A crane's outer boom is a hexagonal tube, and the cylinder that pushes out its first extension lies above the roof. Design the piece that ties that cylinder to the tube near its mouth.

Datum: the tube's centre, y sideways, z up.
- Tube: sides at y = ±110, up to z = 131; the roof rises at 30° to a ridge at z = 195. The shoulders between them are bent to a 20 mm outer radius. A band round the lower part ends at z = 114.5 on both sides.
- Screws: two M8 in each slope of the roof, at y = ±53 and 48 mm apart along the tube, with heads 14 mm across. The piece stands midway between them.
- Cylinder: axis at (−90, 215). Its M85 collar reaches 48 mm past a 95 mm shoulder; 16 mm of that is for a nut 110 mm across.
- Three more cylinders lie at (−40, 310), (90, 215) and (70, 335). Keep a 100 mm circle free round each.
- Force along the cylinder: 78 kN one way, 38 kN the other.
- 400 a year.

The cylinder's axis is 62 mm above the sloping roof, so its 78 kN tries to tip whatever holds it: 4.9 kNm. A thick plate across the tube resists this by bending. At 30 mm it fits the 32 mm that the collar leaves, and over the eye's 116 mm width it bears about 280 MPa. I cut it by laser from wear steel of 450 HB.

The plate straddles the roof with 0.3 mm of gap at the sides. A leg nearly 14 mm wide runs down each side to the band, so the weld goes round the roof and both shoulders. It breaks off for about 20 mm at each of the four screws, whose heads lie only 2 mm from the plate.

The eye is 86 mm, 1 mm over the thread, so the cylinder can find its line before the nut is tightened. Its rim has a 58 mm radius, to seat the nut. Circles of 103 mm are cut clear for the other cylinders. One trims the rim to just under 56 mm, still outside the nut's 55.

The part in CadQuery (millimetres):

```python
"""Outer boom yoke. Straddles the roof, with a leg down to the band on each side; takes the collar of the first cylinder, and lets the later ones pass; the collar finds its line before it is nutted."""

import math
import cadquery as cq

SEAM_GAP = 0.3  # round a tube that is welded in
EXT_COLLAR = 95
HEX_HALF, HEX_APEX, HEX_T, HEX_R = 110, 195, 5, 15
BAND_LIP = 8
YOKE_T = 30
YOKE_LEG = 14
YOKE_THREAD = 85
EXT_AXES = [(-90, 215), (-40, 310), (90, 215), (70, 335)]
TAN30 = math.tan(math.radians(30))


def belt(circles):
    """The outline that a belt takes round circles (x, y, r), anticlockwise from a corner; r is 0 at a corner."""
    spans = []
    for (x, y, r), (u, v, s) in zip(circles, circles[1:] + circles[:1]):
        out = math.atan2(v - y, u - x) - math.acos((r - s) / math.hypot(u - x, v - y))
        c, d = math.cos(out), math.sin(out)
        spans.append(((x + r * c, y + r * d), (u + s * c, v + s * d)))
    sketch = cq.Workplane("YZ").moveTo(*spans[0][0])
    for (_, b), (c, _), (_, _, r) in zip(spans, spans[1:] + spans[:1], circles[1:] + circles[:1]):
        sketch = sketch.lineTo(*b)
        if r:
            sketch = sketch.tangentArcPoint(c, relative=False)
    return sketch.close()


shoulder = HEX_APEX - HEX_HALF * TAN30
inner, outer, bend = HEX_HALF + SEAM_GAP, HEX_HALF + YOKE_LEG, HEX_R + HEX_T
toe = shoulder - 25 + BAND_LIP
rims = [(outer, toe, 0), (outer - bend, shoulder + YOKE_LEG, bend), (*EXT_AXES[0], 58), (-outer, toe, 0)]

boom = (
    cq.Workplane("YZ")
    .polyline([(-inner, 0), (inner, 0), (inner, HEX_APEX - inner * TAN30), (0, HEX_APEX), (-inner, HEX_APEX - inner * TAN30)])
    .close()
    .extrude(YOKE_T)
    .edges("|X and (not <Z) and (not >Z)")
    .fillet(bend)
)
eye = cq.Workplane("YZ").center(*EXT_AXES[0]).circle((YOKE_THREAD + 1) / 2).extrude(YOKE_T)
collars = cq.Workplane("YZ").pushPoints(EXT_AXES[1:]).circle((EXT_COLLAR + 8) / 2).extrude(YOKE_T)

yoke = belt(rims).extrude(YOKE_T).cut(boom).cut(eye).cut(collars)

result = yoke
```
